- Closes the body of a small folding quadcopter from above and holds its arms open or folded.
- Datum: mid-body on the seam; x aft, y right, z up, mm.
- Lower shell: meets at z 0, 36.4 wide. Its hinge posts, 5.7 across near the top, end at z 5.0 at x ±53.5, y ±42 and take 1.7 screws. Two more screws come up at x -58 and 59.
- Arms: 11 wide, hub tops at z 4.3, beam tops at z 4.3. From open, at 55° to x, front arms swing 139° and rear arms 114° to fold; the lower shell stops them.
- Each arm has a sprung tooth opposite its rotor, at radius 7.6 to 9.7, top at z 2.7, with 50° flanks. It must be pressed down 0.9 to pass and stay pressed 0.3 when open. Spring rate 9 N/mm.
- Canopy: two screw bosses, feet at z 15.4, x ±10.
- Tail disc: 4.5 D-shaped stalk at x 48.5, foot at z 10.6.
- Slide switch: 8.6 by 4.3, loose in a pocket of the lower shell at x 55, y 22.5, top at z -1.6; this shell holds it down.
- Electronics below reach z 13.8.
- Lift: 0.65 N at each rotor, 47.5 from its hinge.
- 100,000 a year.

Holding the arms decides the inside of this shell. Over each hinge a round boss comes down to z 4.45, which leaves the arm's hub 0.15 mm of play. A flared seat in the boss finds the post's top as the shells close, and one screw clamps the two.

Beside each boss hang two lugs with their tips at z 1.8, so the tooth must dip 0.9 mm to pass. The lug for the open arm stands where the tooth is still bent by 0.3 mm, so its 50° flank pushes the arm onto its stop. A rib braces that lug. The arm passes through a window 4.5 mm high, which clears the beam by 0.2 mm.

The shell is moulded in ABS with 1.2 mm walls. On the spine round the canopy's recess they grow to 2.35 mm, and sink marks may show there. The windows open at the seam, so the core forms them without slides. Under the canopy the skin steps down to a recess, with wells for the canopy's two bosses, which are screwed from inside. A flat in the tail stalk's socket stops the disc from turning.

The part in FreeCAD (millimetres):

```python
"""Upper shell."""

import math
import FreeCAD as App
import Part
from FreeCAD import Vector

WALL, POST_T = 1.2, 1.4  # walls, and the root of ribs that stand free
DRAFT, RIB_DRAFT = 1.0, 0.6
PILOT_D, CLEAR_D, BOSS_D, SINK_D, WELL_D = 1.35, 1.9, 3.8, 3.8, 6.0
HINGE_X, HINGE_Y = 53.5, 42
OPEN = 55  # an open arm's angle to the fuselage
FRONT, REAR, LEFT, RIGHT = -1, 1, -1, 1
FOLD = {FRONT: 14, REAR: -11}  # a folded arm's angle inboard; the two pods of a flank just clear each other
TRAVEL = {end: 180 - OPEN + FOLD[end] for end in FOLD}
CORNERS = [(FRONT, LEFT), (FRONT, RIGHT), (REAR, LEFT), (REAR, RIGHT)]
BACK = [
    (-72, 1.6, 1.2, 1.2, 2.4, 0),
    (-70, 5.6, 2.6, 3.2, 5.8, 0),
    (-67, 9.4, 3.8, 6.0, 8.8, 0),
    (-62, 13.2, 5.4, 9.2, 12.0, 0),
    (-54, 16.4, 8.2, 12.0, 15.2, 0),
    (-44, 18.0, 11.2, 13.4, 17.6, 0),
    (-31, 18.2, 13.6, 13.8, 19.8, 1),
    (-14, 18.2, 15.0, 14.2, 22.2, 1),
    (2, 18.2, 15.3, 14.2, 23.5, 1),
    (16, 18.2, 15.2, 13.8, 23.3, 1),
    (26, 18.2, 14.4, 12.6, 22.1, 1),
    (33, 18.2, 13.0, 11.4, 20.4, 1),
    (41, 18.2, 10.0, 10.2, 17.0, 0.3),
    (47, 18.2, 4.0, 9.0, 11.0, 0),
]
BELLY = [
    (-72, 1.6, 2.0), (-70, 5.6, 4.4), (-67, 9.4, 6.6), (-62, 13.2, 9.2), (-54, 16.4, 12.0), (-44, 18.0, 14.2),
    (-31, 18.2, 15), (-14, 18.2, 15), (50, 18.2, 15), (56, 17, 14.4), (60, 14, 12), (62.5, 10, 8.5), (63.5, 7, 5),
]
NOSE_X = BACK[0][0]
NOSE_STATIONS = [-72, -71.2, -70, -68, -65, -61, -56, -50, -43, -36, -28, -20]
PIP_D = 1.7
PIP_TOP = 3.9
KNUCKLE_R, STUB_L, STUB_DEPTH, FORK = 11.3, 48, 6.8, 4.5
FLOOR = WALL - STUB_DEPTH
STUB_TOP, STUB_RISE, STUB_RIDGE = 7.6, 0.1, 0.9  # the front stubs' roof: height over the hinge, slope, height of its ridge
TAIL_X, TAIL_WAIST = 68.5, (63, 27)
WING = [(0, 14.2, 9.6), (14, 13.3, 8.8), (28, 10.4, 5.6), (42, 8.4, 2.6), (56, 7.2, 0.8)]  # y, height, fall to the trailing edge
WING_CREST = 40
GILL_W, GILL_FLOOR = 1.0, 5.4
GILLS = {  # each slit's ends, along and across its stub
    FRONT: [((-5.9, 3.0), (-6.9, -2.2)), ((-10.6, 3.4), (-12.0, -4.0)), ((-15.2, 3.8), (-17.2, -5.6))],
    REAR: [((-5.4, -3.8), (-5.4, -8.2)), ((-9.7, -3.4), (-9.7, -8.4)), ((-14.0, -3.0), (-14.0, -8.6))],
}
POST_D = 6.0
POST_TOP = 5.0
HINGE_SEAT = 6.1
BODY_SCREWS = [(-58, 0), (59, 0)]
KEY_H = 2.0
UPPER_KEYS = [-3, 17]
CANOPY_T = 1.15
CANOPY_GAP = 0.1
CANOPY_TIP, CANOPY_NOTCH, NOTCH_TIP = (-29.4, 0), (17, 2.3), (14.5, 0)
CANOPY_EDGE = [((-22.5, 8.0), (-13, 12.8)), ((-2, 13.5), (9, 13.6)), ((17.5, 12.2), (25, 10.0)), ((29.2, 7.2), (30.5, 3.2))]  # arcs: through, to
PAN_WINDOWS = [((-22, -14.5), (-5, 5)), ((-5.5, 5.5), (-9.5, 9.5)), ((7, 23), (4.6, 8.6)), ((7, 23), (-8.6, -4.6))]  # under the canopy
CANOPY_SCREWS, CANOPY_FOOT = [(-10, 0), (10, 0)], 15.4
STALK_X, STALK_D, STALK_FOOT, STALK_FLAT = 48.5, 4.5, 10.6, 1.7
HUB_D = 8.6
EYE_RING = (-0.1, 1.5)
BEAM_W = 11
BEAM_H = 8.6
TOOTH_R, TOOTH_H, TOOTH_CREST, TOOTH_FLANK = (7.6, 9.7), 1.2, 0.3, 50
TOOTH_LIFT, TOOTH_PRELOAD = 0.9, (0.3, 0.02)  # how far the leaf is bent at the crest, and with the arm open and folded; 0.16 N m passes the crest
SWITCH_AT = (55, 22.5)
SWITCH = (8.6, 4.3, 4.0)


def slope(angle):
    return math.tan(math.radians(angle))


def polar(radius, angle):
    return radius * math.cos(math.radians(angle)), radius * math.sin(math.radians(angle))


def spot(x, y, angle=0):
    """A place on the seam, turned about z."""
    return App.Placement(Vector(x, y, 0), App.Rotation(Vector(0, 0, 1), angle))


def placed(shape, places):
    """A copy of the shape at each place."""
    return [shape.transformed(place.toMatrix()) for place in places]


def polygon(points):
    """A closed wire through the points."""
    return Part.makePolygon([Vector(*p) for p in [*points, points[0]]])


def lines(points):
    """The edges of an open path through the points."""
    return [Part.makeLine(a, b) for a, b in zip(points, points[1:])]


def peg(d, z0, z1, draft=RIB_DRAFT):
    """A boss or hole along z: d across at z0, narrowing by its draft toward z1."""
    h, base = abs(z1 - z0), Vector(0, 0, min(z0, z1))
    if draft:
        radii = [d / 2, d / 2 - h * slope(draft)]
        if z1 < z0:
            radii.reverse()
        solid = Part.makeCone(radii[0], radii[1], h, base)
    else:
        solid = Part.makeCylinder(d / 2, h, base)
    # keeps the seam line of the round face off the flat of the stalk's socket
    return solid.rotated(Vector(0, 0, 0), Vector(0, 0, 1), math.degrees(math.atan2(0.6, 0.8)))


def rib(x, y, z0, z1, draft=RIB_DRAFT):
    """A rib or pocket along z: x and y give its sides at z0, and it narrows by its draft toward z1."""
    (x0, x1), (y0, y1) = (sorted(v) if isinstance(v, tuple) else (-v / 2, v / 2) for v in (x, y))
    ends = ((0, z0), (abs(z1 - z0) * slope(draft), z1))
    rims = [polygon([(x0 + t, y0 + t, z), (x1 - t, y0 + t, z), (x1 - t, y1 - t, z), (x0 + t, y1 - t, z)]) for t, z in ends]
    return Part.makeLoft(rims, True, True)


def drafted(outline, inset, z0, z1, draft=DRAFT):
    """The solid on outline(inset) at z0, narrowing by its draft toward z1."""
    ends = ((inset, z0), (inset + abs(z1 - z0) * slope(draft), z1))
    return Part.makeLoft([outline(t).translated(Vector(0, 0, z)) for t, z in ends], True, True)


def row_at(rows, x):
    """The row at x, on smooth curves through the rows that never overshoot them."""
    rates = [[(v - u) / (b[0] - a[0]) for u, v in zip(a, b)] for a, b in zip(rows, rows[1:])]
    slopes = [rates[0], *([2 * p * q / (p + q) if p * q > 0 else 0 for p, q in zip(a, b)] for a, b in zip(rates, rates[1:])), rates[-1]]
    k = min(max(sum(r[0] <= x for r in rows) - 1, 0), len(rows) - 2)
    h = rows[k + 1][0] - rows[k][0]
    t = (x - rows[k][0]) / h
    return [(1 + 2 * t) * (1 - t) ** 2 * a + t * (1 - t) ** 2 * h * p + t * t * (3 - 2 * t) * b + t * t * (t - 1) * h * q
            for a, b, p, q in zip(rows[k], rows[k + 1], slopes[k], slopes[k + 1])]


def lean_at(rows, x):
    """For each size of a row, how much of it a wall of 1 mm takes where the skin slopes."""
    return [math.hypot(1, (b - a) / 0.2) for a, b in zip(row_at(rows, x - 0.1), row_at(rows, x + 0.1))]


def back(inset=0.0, pan=0.0):
    """The upper fuselage: two cheeks and the spine, which meet in a crease. pan: a further inset under the canopy."""
    sections = []
    for x in NOSE_STATIONS + [-12, -4, 4, 12, 20, 27, 33, 38.5, 43, 47]:
        if x < NOSE_X + 1.5 * inset:
            continue
        _, w, y, z, h, under = row_at(BACK, x)
        lean, deep = lean_at(BACK, x), inset + pan * under
        normal = Vector(y / w**2, z / h**2, 0).normalize() * deep
        w, y, z, h = w - inset * lean[1], y - normal.x * lean[2], z - normal.y * lean[3], h - deep * lean[4]
        crown = z + (h - z) * 4 / 3
        cheek = [(w, 0), (w - 0.03 * z, 0.5 * z), (y + 0.6 * (w - y), 0.92 * z), (y, z)]
        edges = []
        for poles in (cheek, [(y, z), (0.62 * y, crown), (-0.62 * y, crown), (-y, z)], [(-u, v) for u, v in cheek[::-1]]):
            curve = Part.BezierCurve()
            curve.setPoles([Vector(x, u, v) for u, v in poles])
            edges.append(curve.toShape())
        sections.append(Part.Wire(edges + [Part.makeLine(Vector(x, -w, 0), Vector(x, w, 0))]))
    loft = Part.makeLoft(sections, True, False, False, 8)
    # run the loft on below the seam and trim it there, for a truly plane underside
    underside = min(loft.Faces, key=lambda face: face.CenterOfMass.z)
    below = Part.makeBox(200, 100, 5, Vector(-100, -50, -5))
    return loft.fuse(underside.extrude(Vector(0, 0, -1))).cut(below)


def knuckle(end, side):
    """A hinge's place, with +x along the open arm."""
    return spot(end * HINGE_X, side * HINGE_Y, side * (90 - end * (90 - OPEN)))


def stub_plan(inset):
    """A front stub's outline, about its hinge."""
    r = KNUCKLE_R - inset
    corners = [Vector(0, r, 0), Vector(-STUB_L + inset, r, 0), Vector(-STUB_L + inset, -r, 0), Vector(0, -r, 0)]
    return Part.Wire([Part.Arc(corners[-1], Vector(r, 0, 0), corners[0]).toShape(), *lines(corners)])


def wing_plan(inset):
    """The outline of the two rear stubs and the tail between them."""
    r, hinge, turn = KNUCKLE_R - inset, Vector(HINGE_X, HINGE_Y, 0), -12
    lead, trail = hinge + Vector(*polar(r, OPEN + 90)), hinge + Vector(*polar(r, turn))
    root = lead - Vector(*polar(lead.y / math.sin(math.radians(OPEN)) - 12, OPEN))
    waist, tail = Vector(TAIL_WAIST[0] - inset, TAIL_WAIST[1], 0), Vector(TAIL_X - inset, 0, 0)
    flip = lambda p: Vector(p.x, -p.y, 0)
    heading = Vector(*polar(1, turn - 90))
    curve = Part.BSplineCurve()
    curve.interpolate(Points=[trail, waist, tail, flip(waist), flip(trail)],
                      InitialTangent=heading, FinalTangent=Vector(-heading.x, heading.y, 0))
    crest = hinge + Vector(*polar(r, OPEN))
    edges = [curve.toShape(), Part.Arc(flip(trail), flip(crest), flip(lead)).toShape()]
    edges += lines([flip(lead), flip(root), root, lead])
    return Part.Wire(edges + [Part.Arc(lead, crest, trail).toShape()])


def stub_roof(inset):
    """What lies under a front stub's roof: two facets that rise toward the fuselage."""
    sections = []
    for x in (KNUCKLE_R + 2, -STUB_L - 2):
        eave, y = STUB_TOP - STUB_RISE * x - inset, KNUCKLE_R + 1
        sections.append(polygon([(x, y, -1), (x, y, eave - 0.3), (x, 0, eave + STUB_RIDGE), (x, -y, eave - 0.3), (x, -y, -1)]))
    return Part.makeLoft(sections, True, True)


def wing_roof(inset):
    """What lies under the crowned roof of the rear stubs, which rolls down to the tail."""
    sections, rows = [], [(-y, *rest) for y, *rest in WING[:0:-1]] + WING
    reach = TAIL_X - WING_CREST
    for y in range(-56, 57, 8):
        _, high, fall = row_at(rows, y)
        points = []
        for x in (10, 20, 30, 40, 47, 53, 58, 63, 67, 71):
            u = max(x - WING_CREST, 0) / reach
            points.append(Vector(x, y, high - fall * u**3 - inset * math.hypot(1, 3 * fall * u**2 / reach)))
        curve = Part.BSplineCurve()
        curve.interpolate(Points=points, Parameters=[p.x for p in points])
        corners = [points[-1], Vector(points[-1].x, y, -3), Vector(points[0].x, y, -3), points[0]]
        sections.append(Part.Wire([curve.toShape(), *lines(corners)]))
    return Part.makeLoft(sections, True, False, False, 8)


def upper_skin(inset=0.0, pan=0.0):
    """Fuselage, stubs and tail above the seam, as one solid."""
    stub = drafted(stub_plan, inset, 0, 18).common(stub_roof(inset))
    wing = drafted(wing_plan, inset, 0, 18).common(wing_roof(inset))
    stubs = placed(stub, [knuckle(FRONT, LEFT), knuckle(FRONT, RIGHT)])
    return back(inset, pan).fuse(wing).fuse(stubs).removeSplitter()


def arm_sweep(end, side, way):
    """The window that an arm needs in the upper (way 1) or lower (-1) shell; the ends of the lower one are the hinge's stops."""
    hand, travel, half = end * side, TRAVEL[end], BEAM_W / 2 + 0.02 + FORK * slope(DRAFT)

    def outline(inset):
        inner = Vector(*polar(half - inset, travel + 90))
        outer = inner + Vector(*polar(30, travel))
        points = [(0, inset - half), (16, inset - half), (16, 28), (outer.x, outer.y), (inner.x, inner.y)]
        return polygon([(x, hand * y, 0) for x, y in points])

    return drafted(outline, 0, 0, way * FORK).transformed(knuckle(end, side).toMatrix())


def gills():
    """Three slits in the roof of each stub."""
    slits = []
    for end, side in CORNERS:
        for a, b in GILLS[end]:
            a, b = Vector(a[0], side * a[1], 0), Vector(b[0], side * b[1], 0)
            middle, run = (a + b) * 0.5, b - a
            place = knuckle(end, side) * spot(middle.x, middle.y, math.degrees(math.atan2(run.y, run.x)))
            slits += placed(rib(run.Length, GILL_W, GILL_FLOOR, 16, -RIB_DRAFT), [place])
    return slits


def key_places(stations):
    """Places on the inside of both flanks at the seam, with +x out through the wall."""
    places = []
    for x in stations:
        lean = lean_at(BELLY, x)[1]
        y, turn = row_at(BELLY, x)[1] - WALL * lean, 90 + math.degrees(math.acos(1 / lean))
        places += [spot(x, side * y, side * turn) for side in (LEFT, RIGHT)]
    return places


def seam_key(way):
    """The end of a rib that crosses the seam, up (way 1) or down, and leads the other shell's wall in."""
    corners = [(-1.6, 0), (-0.08, 0), (-0.12, way * 0.9), (-0.7, way * KEY_H), (-1.55, way * KEY_H)]
    return Part.Face(polygon([(x, -POST_T / 2, z) for x, z in corners])).extrude(Vector(0, POST_T, 0))


def detent_lug(reach):
    """A lug under the knuckle's roof, on -x out to reach, with the flanks of the arm's tooth."""
    tip = EYE_RING[1] + TOOTH_H - TOOTH_LIFT
    profile = polygon([(0, way * (TOOTH_CREST / 2 + rise / slope(TOOTH_FLANK)), tip + rise) for way, rise in ((-1, 10), (-1, 0), (1, 0), (1, 10))])
    lug = Part.Face(profile).extrude(Vector(-KNUCKLE_R, 0, 0))
    return lug.common(rib((0.1 - TOOTH_R[0], -reach), 2.6, 11, tip))


def canopy_plan(gap):
    """The canopy's outline, pointed in front and notched behind, grown by gap."""
    half, start = [], CANOPY_TIP
    for through, to in CANOPY_EDGE:
        half.append(Part.Arc(Vector(*start), Vector(*through), Vector(*to)).toShape())
        start = to
    half += lines([Vector(*start), Vector(*CANOPY_NOTCH), Vector(*NOTCH_TIP)])
    other = [edge.mirror(Vector(0, 0, 0), Vector(0, 1, 0)) for edge in reversed(half)]
    return Part.Face(Part.Wire(half + other)).makeOffset2D(gap, 2)


def stalk_socket():
    """The keyed seat of the tail disc's stalk."""
    socket = peg(STALK_D + 0.1, STALK_FOOT, 16, -RIB_DRAFT).cut(rib((STALK_FLAT + 0.05, 5), 8, STALK_FOOT, 16))
    return socket.translated(Vector(STALK_X, 0, 0))


knuckles = [knuckle(*corner) for corner in CORNERS]
body_screws = [spot(*at) for at in BODY_SCREWS]
canopy_screws = [spot(*at) for at in CANOPY_SCREWS]
stalk = [spot(STALK_X, 0)]

recess = canopy_plan(CANOPY_GAP).translated(Vector(0, 0, 12)).extrude(Vector(0, 0, 14))
recess = recess.cut(back(CANOPY_T + 0.05))

# from the middle of the tooth to that of a lug, with the arm on either stop
opened, folded = (TOOTH_CREST + (TOOTH_LIFT - preload) / slope(TOOTH_FLANK) for preload in TOOTH_PRELOAD)
ribs = []  # bosses, lugs and ribs
for end, side in CORNERS:
    hand, place = end * side, knuckle(end, side)
    ribs += placed(peg(HUB_D, 11, BEAM_H / 2 + 0.15), [place])
    brace = rib((0.2 - TOOTH_R[0], -1.3 - TOOTH_R[0]), (-hand * opened, -hand * KNUCKLE_R), 11, EYE_RING[1] + TOOTH_H + 0.4)
    ribs += placed(brace, [place])  # braces the open arm's lug
    ribs += placed(detent_lug(TOOTH_R[1] + 0.2), [place * spot(0, -hand * opened)])
    ribs += placed(detent_lug(KNUCKLE_R), [place * spot(0, 0, hand * TRAVEL[end]) * spot(0, hand * folded)])
ribs += placed(rib((-1.8, WALL), POST_T + 0.35, 14, 0), key_places(UPPER_KEYS))
ribs += placed(peg(BOSS_D + 0.3, 15, 0), body_screws)
ribs += placed(peg(WELL_D + 0.4, 24, CANOPY_FOOT - WALL), canopy_screws)
ribs += placed(peg(STALK_D + 2 * WALL + 0.2, 16, STALK_FOOT - WALL), stalk)
# two posts hold the switch down in its pocket
ribs += placed(rib(1.6, 3.4, 13, FLOOR + SWITCH[2]), [spot(SWITCH_AT[0] + x, SWITCH_AT[1]) for x in (-3.5, 3.5)])
pocket = Part.makeBox(12, 6, 8, Vector(SWITCH_AT[0] - 6, SWITCH_AT[1] - 3, -4))
inside = ribs[0].multiFuse(ribs[1:]).common(upper_skin(WALL / 2, CANOPY_T).fuse(pocket))

shell = upper_skin().fuse(peg(PIP_D, 0, PIP_TOP, 4).translated(Vector(NOSE_X + 0.6, 0, 0)))
shell = shell.cut(upper_skin(WALL, CANOPY_T))
shell = shell.cut([arm_sweep(end, side, 1) for end, side in CORNERS])
shell = shell.fuse(inside)
shell = shell.fuse(placed(seam_key(-1), key_places(UPPER_KEYS))).removeSplitter()
shell = shell.cut(recess)
shell = shell.cut(gills())
shell = shell.cut([rib(x, y, 14, 26, 0) for x, y in PAN_WINDOWS])
shell = shell.cut(placed(peg(SINK_D, 11, HINGE_SEAT), knuckles))
shell = shell.cut(placed(peg(CLEAR_D, 11, 4, 0), knuckles))
shell = shell.cut(placed(peg(POST_D - 0.15, POST_TOP, 4, -20), knuckles))  # a flared seat for the post's top
shell = shell.cut(placed(peg(PILOT_D + 0.1, 0, 9.8, DRAFT), body_screws))
shell = shell.cut(placed(peg(BOSS_D + 0.4, 24, CANOPY_FOOT), canopy_screws))
shell = shell.cut(placed(peg(CLEAR_D, 24, 12, 0), canopy_screws))
shell = shell.cut(stalk_socket())
shell = shell.cut(placed(peg(CLEAR_D, 16, 8, 0), stalk))

result = shell
Part.show(result)
```
